Insulating base for the lower fuse clips and outgoing terminals of a 60 A, 600 V three-pole switch. 3,000 a year.

x from the middle pole, y up from the underside of the box floor, z from the steel pan:
- Poles 41.3 apart. Clip screws M5 at y 103.5; clip seats at z 19.5.
- Clip floor 21 wide, 19 long, notched on both sides of the lug, where end stops are bent up 0.2 from it. Fuses 27 in diameter run upward, axis 23 above the seat.
- Lugs 12 wide lie on the clips, 1.2 above the seats, and reach down to y 80.5. Their wire screws, 17 below the clip screws, are tightened to 5.1 N m.
- Pan threads M4 at x ±20.65, y 73.5, and again 79.4 higher for short fuses.
- In the upper setting it must pass over a neighbour's foot, 19 wide, reaching 10.4 under its top edge, and meet 3.1 thick barriers that start 1.6 above it. The foot has a rib 2.6 thick and 12 high along each side, and a screw head 7.1 high between them. The neighbour's body starts 7.6 above the top edge, with slots 3 deep for fins at x ±16.1 to ±19.
- Hot fuse ends; fault arcs.

Heat, arcs and 600 V call for a thermoset: BMC, compression moulded round three brass M5 nuts, so the joints clamp on metal.

Barriers 60 mm high stand between and beside the poles. A cross wall has a cradle for each fuse, 2 mm larger in radius than the fuse.

Tightening a wire screw tries to swing its lug about the clip screw. Ribs 6.5 mm thick and 4 mm high stand 0.3 mm beside each lug, and its end meets one 23 mm from the clip screw: 5.1 N m over 23 mm is 220 N. This falls on the rib's end, so only about 4 mm of its length works. Taken 2.6 mm up, that load gives about 20 MPa. Ribs 3 mm thick would see about 95 MPa, near the bending strength of BMC, and might crack. The lug, between the clip's end stops, keeps the clip square.

For short fuses, a tunnel behind the middle pole clears the neighbour's foot, and pairs of fins lap its barriers, so no straight gap opens between poles up to 56 mm, the top of the fuses. Above the fins a gap 4 mm high stays open.

The thick seats are cored from behind to even out the walls. Walls and cores have 0.5 to 1 degree of draft and draw in one direction.

The part in FreeCAD (millimetres):

```python
"""Load base."""

import FreeCAD as App
import Part
from FreeCAD import Vector
from math import copysign, cos, radians, sin, tan

SHEET = 1.5
PAN_T = 3
DIMPLE = 2
PAN = SHEET + DIMPLE + PAN_T  # depth of the pan's face
POLE = 41.3
POLES = (-POLE, 0, POLE)
LOAD_Z = (79.5, 119)
FOOT = 4
BARRIER = 3.1
BARRIER_H = 60
NUT_D = 8
NUT_L = 8
LOAD_FIXINGS = [(-POLE / 2, 73.5), (POLE / 2, 73.5)]
FERRULE = 27
LOWER_Z = 103.5
CLIP_SEAT = 26
CLIP_L = 19
FUSE_H = 23
LUG_W = 12


def polar(r, angle):
    return Vector(r * cos(radians(angle)), 0, r * sin(radians(angle)))


LOAD_NUTS = [(x, LOWER_Z, CLIP_SEAT - PAN) for x in POLES]


def rect(x0, x1, y0, y1, z, r=0):
    """A rectangle with rounded corners, run counterclockwise."""
    if not r:
        return Part.makePolygon([Vector(x0, y0, z), Vector(x1, y0, z), Vector(x1, y1, z), Vector(x0, y1, z), Vector(x0, y0, z)])
    corners = [(x1 - r, y0 + r, 270), (x1 - r, y1 - r, 0), (x0 + r, y1 - r, 90), (x0 + r, y0 + r, 180)]
    arcs = [Part.makeCircle(r, Vector(x, y, z), Vector(0, 0, 1), a, a + 90) for x, y, a in corners]
    edges = []
    for a, b in zip(arcs, arcs[1:] + arcs[:1]):
        edges += [a, Part.makeLine(a.Vertexes[-1].Point, b.Vertexes[0].Point)]
    return Part.Wire(edges)


def pad(x0, x1, y0, y1, z0, z1, draft, r=0):
    """Extrudes a rectangle from z0 to z1, narrowing by the draft."""
    x0, x1 = sorted((x0, x1))
    d = (z1 - z0) * tan(radians(draft))
    base = rect(x0, x1, y0, y1, z0, r)
    top = rect(x0 + d, x1 - d, y0 + d, y1 - d, z1, r - d if r else 0)
    return Part.makeLoft([base, top], True, True)


def cored(places, d, mouth, end, draft=0.6):
    """Holes that a mould's pins form: d across at the mouth."""
    depth = mouth - end
    r = d / 2 - depth * tan(radians(draft))
    return [Part.makeCone(d / 2, r, depth, Vector(x, y, mouth), Vector(0, 0, -1)) for x, y in places]


def wall(x0, x1, y0, y1, top):
    return pad(x0, x1, y0, y1, 0, top, 0.5)


def nut_seats(places):
    return [Part.makeCylinder(NUT_D / 2, NUT_L, Vector(x, y, top - NUT_L)) for x, y, top in places]


(y0, y1), edge, half, seat = LOAD_Z, 1.5 * POLE, BARRIER / 2, CLIP_SEAT - PAN
body = wall(-edge, edge, y1 - BARRIER, y1, BARRIER_H - 4)
for x in POLES:  # cradles for the fuse bodies
    centre, r = Vector(x, y1, seat + FUSE_H), FERRULE / 2 + 2
    start, end = centre + polar(r, 186), centre + polar(r, 354)
    arc = Part.Arc(start, centre + polar(r, 270), end).toShape()
    sides = Part.makePolygon([end, end + polar(22, 84), start + polar(22, 96), start])
    cradle = Part.Face(Part.Wire([arc] + sides.Edges))
    body = body.cut(cradle.extrude(Vector(0, -BARRIER, 0)))

adds = [wall(-edge, edge, y0, y1, seat)]
cuts = []
for x in (-edge, edge):
    adds.append(wall(x - half, x + half, y0, y1, BARRIER_H))
for x, y in LOAD_FIXINGS:
    adds.append(wall(x - half, x + half, y0, y1, BARRIER_H))
    for side, reach in (-1, 10), (1, 5):  # fins lap the neighbour's barrier when set for short fuses
        fin = x + side * copysign(half + 1.5, x)
        adds.append(wall(fin - 1.1, fin + 1.1, y1 - 2, y1 + reach, BARRIER_H - 4))
    adds.append(wall(x - 8.5, x + 8.5, y - 7, y0 + 1, FOOT))
    adds.append(wall(x - 8.5, x + 8.5, y0, y0 + 3, 44))
    for side in (-1, 1):
        adds.append(wall(x + side * 5.7, x + side * 8.5, y - 7, y0 + 1, seat))
for x in POLES:
    for side in (-1, 1):  # ribs that keep the lug from turning, and coring from behind
        adds.append(pad(x + side * (LUG_W / 2 + 0.3), x + side * (LUG_W / 2 + 6.8), y0 + 1, LOWER_Z - CLIP_L / 2 - 0.3, seat, seat + 4, 0.5))
        cuts.append(pad(x + side * 7, x + side * 18.5, y0 + 4, y1 - 4, 0, seat - 4, 1, 1.5))
    cuts.append(pad(x - 10, x + 10, y0 + 4, LOWER_Z - 7, 0, seat - 4, 1))
for x0, x1, top in (-10.2, -6.5, 12.5), (-8, 8, 8), (6.5, 10.2, 12.5):  # passes over the neighbour's foot
    cuts.append(pad(x0, x1, LOWER_Z + 4.6, y1 + 1, 0, top, 0.5))
cuts += cored(LOAD_FIXINGS, 5, FOOT, 0)
cuts += nut_seats(LOAD_NUTS)

body = body.multiFuse(adds).removeSplitter()
result = body.cut(cuts).removeSplitter()
Part.show(result)
```
